- Upright carrier for the valves and controller of a load port, behind a removable front cover.
- Datum: middle of its lower edge, on the floor pan; front is the operator's side.
- Fixings offered: four pillars behind it with M6 threads, at ±145 mm, 100 up, and ±45 mm, 726 up; two M4 nuts in the pan at ±150 mm, 14 mm forward.
- Two M4 stays press on its front at ±110 mm, 69 up, when plugs are pushed in.
- To carry in front: a controller board 240 x 160 mm, a valve manifold 138 x 66 mm (1 kg), a filter regulator, a vacuum valve and two pressure switches.
- To carry behind: the anchor of a hanging loop of hoses and wires, by two M4 screws 88.5 mm right of the middle, 397 and 419 up.
- A hand must reach a jack screw behind it at the middle, about 90 up, and cylinder needles about 510 up.
- Tools must pass too: a long hex key to two lock screws behind it at ±24 mm, 19 up, and a screwdriver to an amplifier 62 mm left of the middle, when its carriage has brought it down to about 490 up.
- Three bundles of hoses and wires pass through.
- Room: 369 mm wide, 753 high. 400 a year.

Everything has to be reachable from the front, so all equipment but the hose loop's anchor sits on one face and the plate itself is opened where hands must go through: a window 132 x 163 mm at the jack screw and one 130 x 79 mm at the needles. Both have 12 mm corner radii.

The plate is 330 x 744 mm, laser-cut from 1.9 mm 5052, which bends without cracking, and anodised. The pillars are 626 mm apart in height, so a flat sheet would be limp. Flanges 16 mm deep along both long edges stiffen it. They point backwards and leave the front free. A 24 mm foot bent forward stands on the pan and takes the two M4 screws.

Valves and switches are held by pressed-in nuts and the board by pressed-in standoffs, so nobody needs a spanner behind the plate. Only the screws of the hose anchor and of the stays go in from behind, before the plate is mounted. The holes for nuts, standoffs and screws, three 40 mm holes for grommets and pairs of slots for cable ties all come from the same laser cut. At this volume that costs no tooling.

CAD program (build123d, mm):

```python
"""Equipment plate. Its origin is the middle of the lower edge, on the front face; y runs up and z toward the operator.

Places of the whole port have x toward the operator and z up from the foot of its posts; RACK leads from one frame to the other.
"""

import math
from typing import NamedTuple
from build123d import *

X, Y, Z = Vector(1, 0, 0), Vector(0, 1, 0), Vector(0, 0, 1)
SIDES = (-1, 1)
CAP = "ISO4762"
BUTTON = "ISO7380"
SUNK = "ISO10642"
CLEARANCE = {2: 2.4, 2.5: 2.9, 3: 3.4, 4: 4.5, 5: 5.5, 6: 6.6, 8: 9}
COUNTERBORE = {3: 6, 4: 8, 5: 9.5, 6: 11}
CLINCH_HOLE = 5.4
STANDOFF_HOLE = 4.2
STANDOFF_H = 10
BOARD_T = 1.6
PORT_M5 = (5, 0.8)
CHASSIS = 1.9
DECK_T = 3.04
HEAVY = 4.76
LEAD_IN = 0.5  # chamfer at the mouth of a seat
SWITCH_D = 4
SWITCH_L = 20


def frame(origin, z, x):
    """A place whose z and x axes point the given ways."""
    return Location(Plane(origin, x_dir=x, z_dir=z))


def spots(way, level, pairs):
    """Places on a face square to an axis, their z along way; pairs are the other two coordinates."""
    if way.X:
        return [frame((level, y, z), way, Y) for y, z in pairs]
    if way.Y:
        return [frame((x, level, z), way, X) for x, z in pairs]
    return [frame((x, y, level), way, X) for x, y in pairs]


def grid(firsts, seconds):
    return [(a, b) for a in firsts for b in seconds]


def row(count, pitch, middle=0):
    return [middle + (k - (count - 1) / 2) * pitch for k in range(count)]


class Screws(NamedTuple):
    """The screws of one joint. Places lie on the parting face, z toward the heads; grip is the length above that face."""
    name: str
    norm: str
    d: float
    length: float
    grip: float
    places: list

    def at(self, *frames):
        return self._replace(places=[f * p for f in frames for p in self.places])


class Guide(NamedTuple):
    """A ball guide: the rail lies along x on z = 0."""
    rail_w: float
    rail_h: float
    length: float
    holes: int
    pitch: float
    height: float
    block_w: float
    block_l: float
    across: float
    along: float

    def rail_places(self):
        return spots(Z, 0, grid(row(self.holes, self.pitch), [0]))

    def block_places(self):
        return spots(Z, self.height, grid(row(2, self.along), row(2, self.across)))


class Compact(NamedTuple):
    """A compact air cylinder: the rod leaves the face z = 0, the ports face +x. out and reach give the rod as drawn; hand, the rear switch's side."""
    bore: float
    stroke: float
    side: float
    length: float
    rod: float
    thread: float
    port: tuple
    out: float
    reach: float
    hand: int = 1

    def ports(self):
        return [frame((self.side / 2, 0, z), X, Y) for z in (-self.port[0] - 2, self.port[0] + 2 - self.length)]

    def switches(self):
        y = self.hand * (self.side / 2 - SWITCH_D / 2 - 0.5)
        return [Rot(0, 0, 180) * Pos(0, y, -SWITCH_L - 2), Pos(0, y, 2 - self.length)]


FLOOR_GAP = 17  # under the posts once the port hangs on its tool
LOAD_HEIGHT = 900 - FLOOR_GAP  # SEMI E15.1: the load plane is 900 over the floor
DOOR_Z = LOAD_HEIGHT + 166.5  # SEMI E62: middle of the pod door
FACIAL_DATUM = 166  # SEMI E62: docked wafers' axis to the port door
DOCK_TRAVEL = 70
PLATE_FRONT = 16
DOOR_X = 17
DOOR = Pos(DOOR_X, 0, DOOR_Z)
DOOR_FLOOR = 14
LINK_DROP = 30
LINK_PIN_DROP = 24
KEY_BLOCK_T = 14
LEVER_BOSS = 1.5
LEVER_T = 8
LEVER_TURN = 20
LEVER = Pos(0, 0, KEY_BLOCK_T) * Rot(0, 0, LEVER_TURN)
LEVER_ARM, KEY_ROD_L = 27.5, 24.5
LEVER_PIN = frame((LEVER_ARM, 0, LEVER_BOSS + LEVER_T), -Z, X)
KEY_ROD_SLANT = math.degrees(math.asin((LINK_PIN_DROP - (LEVER * LEVER_PIN).position.Y) / KEY_ROD_L))
LINK_GUIDE = Guide(9, 6.5, 155, 8, 20, 10, 20, 29, 15, 10)
LINK_RAIL = frame((-DOOR_FLOOR, 0, -LINK_DROP), -X, Y)
LINK = LINK_RAIL * Pos((LEVER * LEVER_PIN).position.X - KEY_ROD_L * math.cos(math.radians(KEY_ROD_SLANT)), 0, LINK_GUIDE.height)
LINK_LUG = Pos(-41, 0, HEAVY)
LINK_LUG_W = 10
LINK_LUG_T = 9
LATCH_OFFSET = 32
LATCH = Compact(20, 40, 36, 71.5, 10, 5, PORT_M5, 0, 10, hand=-1)
LATCH_ROD_END = frame((LINK_LUG_W / 2, -LATCH_OFFSET, LINK_LUG_T / 2), -X, -Y)
LATCH_CYLINDER = LINK * LINK_LUG * LATCH_ROD_END * Pos(0, 0, -LATCH.reach)
DOOR_BLOCK = Pos(-DOOR_FLOOR, 0, -98.5)
DOOR_BLOCK_SIZE = (28, 56, 64)
PIVOT_X, PIVOT_Z = -28, 647
PIVOT = Pos(PIVOT_X, 0, PIVOT_Z)
ARM_X = (-20.5, 21)
ARM_WEB = 4
MAPPER_LEAN = 1.35
MAPPER = PIVOT * Rot(0, -MAPPER_LEAN, 0)
MAPPER_ARM_Y = 65
MAPPER_ARM_W = 14
LEAD_TIE_Z = 56
LIFT_GUIDE = Guide(15, 12.5, 570, 10, 60, 24, 34, 57, 26, 26)
CARRIAGE_T = 12
CARRIAGE_X = PLATE_FRONT + LIFT_GUIDE.height + CARRIAGE_T
WAFER_X = DOOR_X + FACIAL_DATUM + DOCK_TRAVEL
TABLE_Z = (762, 865)
STAGE_SKIN = 6
STAGE = Pos(WAFER_X, 0, LOAD_HEIGHT)
BASE_Z = 829
BASE_T = 9
SUPPORT_Z = (-63, TABLE_Z[1] - DECK_T - BASE_Z)
HOOK = Pos(-66, 0, -16)
CLAMP_W = 36
HANGER = frame((29, CLAMP_W / 2, -2), Y, X)  # it reaches down through the table base and leads the stage's loop
HANGER_SIZE = (30, 72)
PAN_Z = 7
RACK_X, RACK_SIZE = 172, (330, 744)
RACK = frame((RACK_X, 0, PAN_Z), X, Y)
RACK_WINDOWS = [((-66, 66), (12, 175)), ((-95, 35), (452, 531))]
RACK_SCREWS = Screws("Equipment plate screw", BUTTON, 6, 12, CHASSIS, spots(Z, -CHASSIS, grid(row(2, 290), [100]) + grid(row(2, 90), [726])))
RACK_FOOT_SCREWS = Screws("Equipment foot screw", BUTTON, 4, 8, CHASSIS, spots(Y, 0, grid(row(2, 300), [14])))
STAYS = grid(row(2, 220), [76])
REAR_STAY_SCREWS = Screws("Rear stay screw", BUTTON, 4, 10, CHASSIS, spots(-X, RACK_X, STAYS))
CONTROLLER = Pos(0, 615, STANDOFF_H - CHASSIS)
CONTROLLER_SCREWS = Screws("Controller screw", BUTTON, 3, 6, BOARD_T, spots(Z, 0, grid(row(3, 114), row(2, 148))))
GROMMET_D = 40
GROMMETS = dict(zip(("lift", "door", "scan"), spots(X, RACK_X, [(-125, 460), (66, 495), (120, 455)])))
MANIFOLD = Pos(-30, 368, 0) * Rot(0, 0, 180)
REGULATOR = Pos(-100, 250, 0)
VACUUM_VALVE = Pos(40, 250, 0)
PRESSURE_SWITCHES = [Pos(-25, 250, 0), Pos(100, 250, 0)]  # air, vacuum
MANIFOLD_SCREWS = Screws("Manifold screw", CAP, 4, 25, 20, spots(Z, 0, grid(row(2, 126), row(2, 50))))
REGULATOR_SCREWS = Screws("Regulator screw", CAP, 4, 8, 3, spots(Z, 0, grid(row(2, 54), [22])))
VACUUM_VALVE_SCREWS = Screws("Vacuum valve screw", CAP, 4, 25, 20, spots(Z, 0, grid(row(2, 22), [0])))
SWITCH_SCREWS = Screws("Pressure switch screw", CAP, 4, 8, 3, spots(Z, 0, grid(row(2, 42), [0])))
LOOP_X, LOOP_R, LOOP_D = 136, 66, 15
LOOP_Z = (603, 415)  # moving and fixed end
CARRIER_ENDS = [frame((LOOP_X, side * (LOOP_R + LOOP_D / 2), z), Y * side, X * side) for side, z in zip(SIDES, LOOP_Z)]
CARRIER_REACH = (LOOP_X - CARRIAGE_X, RACK_X - CHASSIS - LOOP_X)
SHELF_REACH = 25
HOSE_SHELF = frame((CARRIAGE_X + SHELF_REACH, 0, PIVOT_Z - 1), -Z, -X)
FIXED_BRACKET_SCREWS = Screws("Carrier anchor screw", BUTTON, 4, 8, CHASSIS, spots(-X, CARRIER_REACH[1], grid(row(2, 22), [15])))


class Tie(NamedTuple):
    """Where a bundle d across is tied to a piece: z of the place stands on the face, x runs along the bundle."""
    on: str
    place: Location
    d: float


def rack_tie(y, z, d, behind=False):
    return Tie("Equipment plate", frame((RACK_X - CHASSIS * behind, y, z), -X if behind else X, Z), d)


BELLY_Z = BASE_Z + SUPPORT_Z[0]
TIES = {
    **{f"lift {k}": rack_tie(-138, z, 7, True) for k, z in enumerate((220, 380, 558, 660), 1)},
    **{f"scan {k}": rack_tie(138, z, d, True) for k, (z, d) in enumerate(((225, 8), (338, 10), (558, 4), (660, 4)), 1)},
    **{f"lift pilot {k}": rack_tie(-150, z, 8, True) for k, z in enumerate((630, 250), 1)},
    **{f"table {k}": rack_tie(-150, z, 10) for k, z in enumerate((545, 675), 1)},
    **{f"utility {k}": rack_tie(150, z, d) for k, (z, d) in enumerate(((520, 11), (350, 11), (170, 9)), 1)},
    "valves": rack_tie(-132, 528, 5.5), "exhaust": rack_tie(132, 200, 6),
    "earth": Tie("Bottom pan", frame((115, 164, PAN_Z), Z, X), 3),
    "air in": rack_tie(-146, 160, 6), "vacuum in": rack_tie(80, 130, 6), "vacuum out": rack_tie(66, 300, 4),
    **{f"{name} {k}": Tie(on, end * frame((0, y, 0), -Z, Y), LOOP_D)
       for name, on, end in zip(("moving", "fixed"), ("Carrier arm", "Carrier anchor"), CARRIER_ENDS) for k, y in enumerate(row(2, 24), 1)},
    "shelf": Tie("Hose shelf", HOSE_SHELF * Rot(180, 0, 0), 9),
    "mapper cylinder": Tie("Carriage", frame((CARRIAGE_X, 68, 618), X, Z), 8),
    "carriage switches": Tie("Carriage", frame((CARRIAGE_X, 34, 622), X, Z), 6.5),
    **{f"arm {k}": Tie("Door arm", PIVOT * frame((ARM_X[0] + ARM_WEB, 0, z), X, Z), 9) for k, z in enumerate((95, 215), 1)},
    "door": Tie("Door block", DOOR * DOOR_BLOCK * frame((-DOOR_BLOCK_SIZE[0], 0, 14), -X, Z), 9),
    **{f"{name} mapper": Tie(f"{name.title()} mapper arm", MAPPER * frame((0, side * (MAPPER_ARM_Y - MAPPER_ARM_W / 2), LEAD_TIE_Z), Y * -side, Z), 1.6)
       for name, side in zip(("left", "right"), SIDES)},
    "upper cup": Tie("Latch cylinder", DOOR * LATCH_CYLINDER * frame((-9, 6.5, -LATCH.length), -Z, X), 4),
    "stage loop": Tie("Table belly", frame((145, -110, BELLY_Z), Z, X), 9.5),
    "dock": Tie("Table belly", frame((295, -60, BELLY_Z), Z, X + Y), 9),
    "indicator": Tie("Table belly", frame((150, 125, BELLY_Z), Z, X), 5.5),
    "under base": Tie("Table base", frame((120, -70, BASE_Z - BASE_T), -Z, X), 5),
    "hanger": Tie("Hose hanger", STAGE * HOOK * HANGER * Pos(-6, HANGER_SIZE[1] - 10, CHASSIS), 8),
    "stage left": Tie("Stage", STAGE * frame((-12, -30, -STAGE_SKIN), -Z, Y), 2.5),
    "stage front": Tie("Stage", STAGE * frame((45, 23, -STAGE_SKIN), -Z, X), 5.5),
}


def rect(u, v, radius=0, mode=Mode.ADD):
    """In a sketch: the rectangle between the two values of u and of v."""
    with Locations((sum(u) / 2, sum(v) / 2)):
        if radius:
            RectangleRounded(abs(u[1] - u[0]), abs(v[1] - v[0]), radius, mode=mode)
        else:
            Rectangle(abs(u[1] - u[0]), abs(v[1] - v[0]), mode=mode)


def rod(d, z0, z1, places=(Pos(),), mode=Mode.ADD):
    """A round boss from z0 to z1 on the axis of each place."""
    with Locations(*[p * Pos(0, 0, (z0 + z1) / 2) for p in places]):
        Cylinder(d / 2, abs(z1 - z0), mode=mode)


def drill(d, z0, z1, places=(Pos(),)):
    rod(d, z0, z1, places, Mode.SUBTRACT)


def lead_in(d, places, size=LEAD_IN):
    """Chamfers the mouths of holes; z of each place points out of its hole."""
    with Locations(*places):
        Cone(d / 2, d / 2 + size, size, align=(Align.CENTER, Align.CENTER, Align.MAX), mode=Mode.SUBTRACT)


def clear(screws, through=0):
    """Clearance holes; countersunk for such heads, counterbored where the piece (through) is thicker than the grip."""
    d = CLEARANCE[screws.d]
    drill(d, 0, screws.grip, screws.places)
    if through:
        drill(COUNTERBORE[screws.d], screws.grip, through, screws.places)
    if screws.norm == SUNK:
        lead_in(d, [p * Pos(0, 0, screws.grip) for p in screws.places], (2.24 * screws.d - d) / 2)


def bent(points, t, radii=None):
    """Section of a sheet t thick that lies left of the line through points; inside radii are t unless given."""
    corners = [Vector(p) for p in points]
    lefts = [(b - a).cross(c - b).Z > 0 for a, b, c in zip(corners, corners[1:], corners[2:])]
    with BuildSketch() as section:
        with BuildLine():
            FilletPolyline(*points, radius=[r + t * left for r, left in zip(radii or [t] * len(lefts), lefts)])
            offset(amount=t, side=Side.LEFT)
        make_face()
    return section.sketch


def ties_on(*names):
    return [tie.place for name in names for tie in TIES.values() if tie.on == name]


def tie_bridges(places, t=CHASSIS):
    """Two slots in a sheet; the cable tie goes round the bridge between them."""
    for place in places:
        with BuildSketch(Plane(place)) as slots:
            with Locations(*grid([0], row(2, 9))):
                SlotOverall(7, 3)
        extrude(slots.sketch, -t, dir=Plane(place).z_dir, mode=Mode.SUBTRACT)


def seen_from(origin, *places):
    """Places of the product, in the frame of the piece at origin."""
    return [origin.inverse() * p for p in places]


def rack_nut_places():
    return [p for screws in (MANIFOLD_SCREWS.at(MANIFOLD), REGULATOR_SCREWS.at(REGULATOR), VACUUM_VALVE_SCREWS.at(VACUUM_VALVE), SWITCH_SCREWS.at(*PRESSURE_SWITCHES),
                             FIXED_BRACKET_SCREWS.at(*seen_from(RACK, CARRIER_ENDS[1]))) for p in screws.places]


(width, height), flange, toe = RACK_SIZE, 16, 24
with BuildPart() as plate:
    sides = bent([(width / 2, -flange), (width / 2, 0), (-width / 2, 0), (-width / 2, -flange)], CHASSIS)
    extrude(Plane.XZ.offset(-height) * sides, height - 3 * CHASSIS, dir=-Y)
    extrude(Plane.YZ * bent([(0, toe), (0, -CHASSIS), (toe, -CHASSIS)], CHASSIS), width / 2 - 3 * CHASSIS, both=True)
    with BuildSketch():
        for window in RACK_WINDOWS:
            rect(*window, 12)
    extrude(amount=-CHASSIS, mode=Mode.SUBTRACT)
    drill(GROMMET_D, 0, -CHASSIS, seen_from(RACK, *GROMMETS.values()))
    tie_bridges(seen_from(RACK, *ties_on("Equipment plate")))
    clear(RACK_SCREWS)
    clear(RACK_FOOT_SCREWS)
    clear(REAR_STAY_SCREWS.at(RACK.inverse()))
    drill(STANDOFF_HOLE, 0, -STANDOFF_H, CONTROLLER_SCREWS.at(CONTROLLER).places)
    drill(CLINCH_HOLE, 0, -CHASSIS, rack_nut_places())

result = plate.part
```
